A small strain wave reducer in a robot finger's base needs an input shaft. A belt pulley drives it, and it turns the wave generator. Positions run along the axis from the reducer's input face, positive outward.

- Inner bearing: bore 2 mm, from −6.0 to −7.5. Outer bearing: bore 2 mm, from 4.9 to 7.2. Between them they must hold the shaft endways.
- Wave generator: from −3.2 to −0.2. Pulley: from 2.2 to 4.7. Both have a 3 mm bore with a flat 1.2 mm from the axis, and are bonded on.
- A cover with a 4.4 mm hole surrounds the shaft from 0 to 1.
- Peak torque 20 mN m at up to 2,260 rpm, running partly in grease.
- 200 a year.

Everything on this shaft has to stop at a known place, so I build it from shoulders. A 4 mm collar from −0.2 to 2.2 gives the wave generator one face and the pulley the other, and clears the cover's hole by 0.2 mm. On each side a 2.97 mm seat leaves 0.03 mm for the bond. The 1.99 mm journals slide into the bearings. Their shoulders stand 0.03 mm short of each bearing, so the shaft is held endways but can't jam.

One flat, 1.185 mm from the axis, runs the whole way between the bearings, across the collar too, and drives both wheels. It misses the journals, whose radius is only 0.995. At 20 mN m its edge, 0.9 mm off centre, sees about 22 N.

I turn it from 303 stainless, which cuts cleanly at this size and needs no plating. Each end is turned up to the collar, then the flat is milled in one pass.

The model, in FreeCAD:

```python
"""Base shaft."""

import FreeCAD as App
import Part
from FreeCAD import Vector

PULLEY = (2.2, 4.7)
OUTBOARD = 4.9
PILOT = -6
GENERATOR = (-3.2, -0.2)
SHAFT_D, SHAFT_SEAT_D, SHAFT_COLLAR_D, SHAFT_FLAT = 2, 3, 4, 1.2
F682ZZ_WIDTH = 2.3
F682_WIDTH = 1.5  # the only one without shields: it runs in the reducer's grease
BOND_GAP = 0.03
FLOAT = 0.03
LEAD_IN = 0.3
SHAFT_R = (SHAFT_D - 0.01) / 2
Z = Vector(0, 0, 1)


def turned(corners):
    """Revolves a section of (radius, z)."""
    points = [Vector(r, 0, z) for r, z in corners]
    section = Part.Face(Part.makePolygon(points + points[:1]))
    return section.revolve(Vector(0, 0, 0), Z, 360)


def shaft_end(face, width, collar, s):
    """From an input shaft's tip to its collar: journal, shoulder for the bearing at face, and a wheel's seat."""
    tip, shoulder, r = face + s * width, face - s * FLOAT, (SHAFT_SEAT_D - BOND_GAP) / 2
    return [
        (SHAFT_R - 0.2, tip),
        (SHAFT_R, tip - s * LEAD_IN),
        (SHAFT_R, shoulder),
        (r - 0.15, shoulder),
        (r, shoulder - s * LEAD_IN),
        (r, collar),
        (SHAFT_COLLAR_D / 2, collar),
    ]


inner = shaft_end(PILOT, F682_WIDTH, GENERATOR[1], -1)
outer = shaft_end(OUTBOARD, F682ZZ_WIDTH, PULLEY[0], 1)
shaft = turned([(0, inner[0][1]), *inner, *outer[::-1], (0, outer[0][1])])

flat_x = BOND_GAP / 2 - SHAFT_FLAT
shaft = shaft.cut(Part.makeBox(flat_x + 3, 6, OUTBOARD - PILOT, Vector(-3, -3, PILOT)))

result = shaft
Part.show(result)
```
